Under a lantern's lid, a spring-loaded slider keeps the glass globe on its seat. Design the slider. Heights are from the globe's top rim.

- Globe: 83 mm across the rim, outer edge rounded 1.2 mm. The slider must centre it. The glass swells to 90.6 mm across at -9. Its seat leaves it 0.8 mm of play all round.
- Guide in the lid: a bore of 77.2 mm, from +26 to +46.
- The lid swings open with the slider in it, about a hinge 66 mm from the middle, at +6.4. The slider must clear the glass on the way.
- Cross pin: 3 mm, at +38. It must let the slider move 1.5 mm down and 3 mm up, and stop it there.
- Spring: 41.6 mm inside, 46 mm outside, bearing at +51 with up to 20 N. It needs centring.
- Two wind baffles of 0.46 mm sheet hang below the spring's seat. Each has two pairs of tabs, 7 mm across a pair, centred 27.5 mm to each side and 8 mm from the middle. Both baffles run along the pin.
- Exhaust opening through the middle: at least 1,000 mm².
- Hot gas; 50,000 a year.

The job divides by height, and one drawn shell of 0.46 mm DC01 steel covers it all.

At the bottom, a 45° cone bears on the rounded edge of the glass and centres it. A skirt of 95 mm outside diameter surrounds the rim, clear of the swelling glass, and ends in a curled lip so that no raw edge faces hands. As the lid opens, with the slider at its lowest and the globe central, the lip swings past the rim with 0.5 mm to spare. That is too little: a globe that sits 0.8 mm toward the hinge is struck by 0.3 mm. The skirt must grow to 98 mm, which leaves 0.35 mm there, even with the slider square but 0.6 mm off centre in its guide. The skirt has four shallow dimples.

Above the cone, a 76 mm sleeve slides in the guide with 0.6 mm all round. Two slots, 3.4 mm wide and 7.5 mm long, let the 3 mm pin allow exactly 4.5 mm of travel. A row of 2 mm holes runs round the sleeve lower down.

The flat top takes the spring. Its central flue is 40 mm outside and stands up 2.5 mm inside the coils, which keeps the spring in the middle. The opening is 1,200 mm². Four close slots take the baffles' tabs.

Every wall opens toward the mouth, so the shell can be drawn, then pierced and curled, and tinned.

The model, in CadQuery:

```python
"""Holder: the slider. Heights are from the lantern's foot, so the globe's top rim is at 155."""

from math import sqrt, tan
import cadquery as cq

PIN_D = 3
T = 0.46
GLOBE_Z = 72
GLOBE_H = 83
NECK_R = 41.5
GLASS_EDGE = 1.2
SKIRT_R, LIP_Z, LIP = 47.5, 146, 0.9
DIMPLES, DIMPLE_Z, DIMPLE_START, DIMPLE_R, DIMPLE_L, DIMPLE_DEPTH = 4, 151, 18, 2, 7, 0.8
SHOULDER_Z, SLEEVE_R, HOLDER_TOP, FLUE_R = 153.7, 38, 206, 20
CONE_APEX = GLOBE_Z + GLOBE_H + NECK_R - 2 * GLASS_EDGE + (GLASS_EDGE + T) * sqrt(2)
HOLDER_DRAWN = [(FLUE_R, HOLDER_TOP + 2.5), (FLUE_R, HOLDER_TOP, 1), (SLEEVE_R, HOLDER_TOP, 2), (SLEEVE_R, CONE_APEX - SLEEVE_R, 1.5),
                (CONE_APEX - SHOULDER_Z, SHOULDER_Z, 1), (SKIRT_R, SHOULDER_Z, 1.4)]
HOLDER = HOLDER_DRAWN + [(SKIRT_R, LIP_Z, LIP), (SKIRT_R + 2 * LIP, LIP_Z, LIP), (SKIRT_R + 2 * LIP, LIP_Z + 2 * LIP, LIP),
                         (SKIRT_R + 0.5, LIP_Z + 2 * LIP)]
HOLDER_HOLES = [(2, 162, 30, 0)]
PIN_Z = 193
HOLDER_OUT, HOLDER_IN = 1.5, 3
PIN_SLOT_Z, PIN_SLOT = PIN_Z + (HOLDER_OUT - HOLDER_IN) / 2, (PIN_D + 0.4, PIN_D + HOLDER_OUT + HOLDER_IN)
BAFFLE_Y = 8
TAB_X = 27.5
TAB_W = 3
TAB_PITCH = 4
TAB_SLOT = TAB_PITCH + TAB_W + 0.4, T + 0.2


def beside(corners, gauge):
    """The corners of a section's other face."""
    points = [cq.Vector(*c[:2]) for c in corners]
    along = [(b - a).normalized() for a, b in zip(points, points[1:])]
    left = [cq.Vector(-d.y, d.x) for d in along]
    moved = []
    for point, a, b, corner in zip(points, left[:1] + left, left + left[-1:], corners):
        p = point + (a + b) * (gauge / (1 + a.dot(b)))
        moved.append((p.x, p.y, *[r - gauge * (1 if a.cross(b).z > 0 else -1) for r in corner[2:]]))
    return moved


def section(corners, gauge):
    """The cut face of a sheet."""
    outline = corners + beside(corners, gauge)[::-1]
    points = [cq.Vector(*c[:2]) for c in outline]
    at = points[0]
    steps = []
    for a, b, c, corner in zip(points, points[1:], points[2:] + points[:1], outline[1:]):
        into, out = (b - a).normalized(), (c - b).normalized()
        reach = corner[2] * tan(into.getAngle(out) / 2) if len(corner) > 2 else 0
        bend = b - into * reach
        if (bend - at).Length > 1e-4:
            steps.append((bend, False))
        else:
            steps.pop()  # bends that meet, as round the lip, are one arc
        at = b + out * reach
        if reach:
            steps.append((at, True))

    cut = cq.Workplane("XZ").moveTo(points[0].x, points[0].y)
    for end, bent in steps:
        if bent:
            cut = cut.tangentArcPoint((end.x, end.y), relative=False)
        else:
            cut = cut.lineTo(end.x, end.y)
    return cut.close()


def dimples(grown):
    dimple = (
        cq.Workplane("XZ")
        .cylinder(DIMPLE_L + 2 * grown, DIMPLE_R + grown)
        .edges("%CIRCLE")
        .fillet(DIMPLE_R + grown - 0.1)
        .val()
    )
    return (
        cq.Workplane(origin=(0, 0, DIMPLE_Z))
        .polarArray(SKIRT_R + DIMPLE_R - DIMPLE_DEPTH, DIMPLE_START, 360, DIMPLES)
        .eachpoint(lambda loc: dimple.moved(loc), True)
    )


part = section(HOLDER, -T).revolve(360, (0, 0), (0, 1))

inside = (
    cq.Workplane(origin=(0, 0, LIP_Z))
    .circle(SKIRT_R - T / 2)
    .extrude(SHOULDER_Z - LIP_Z - 2 * T)
)
part = part.union(inside.intersect(dimples(T))).cut(dimples(0))

# Diameter, height, count and start of each row of holes
for d, z, count, start in HOLDER_HOLES:
    hole = cq.Workplane("YZ").cylinder(3, d / 2).val()
    part = part.cut(
        cq.Workplane(origin=(0, 0, z))
        .polarArray(SLEEVE_R, start * 360 / count, 360, count)
        .eachpoint(lambda loc: hole.moved(loc), True)
    )

pin_slot = (
    cq.Workplane("YZ", origin=(0, 0, PIN_SLOT_Z))
    .slot2D(*PIN_SLOT[::-1], 90)
    .extrude(SKIRT_R, both=True)
)
tab_slots = (
    cq.Workplane(origin=(0, 0, HOLDER_TOP))
    .rarray(2 * TAB_X, 2 * BAFFLE_Y, 2, 2)
    .box(*TAB_SLOT, 3)
)

result = part.cut(pin_slot).cut(tab_slots)
```
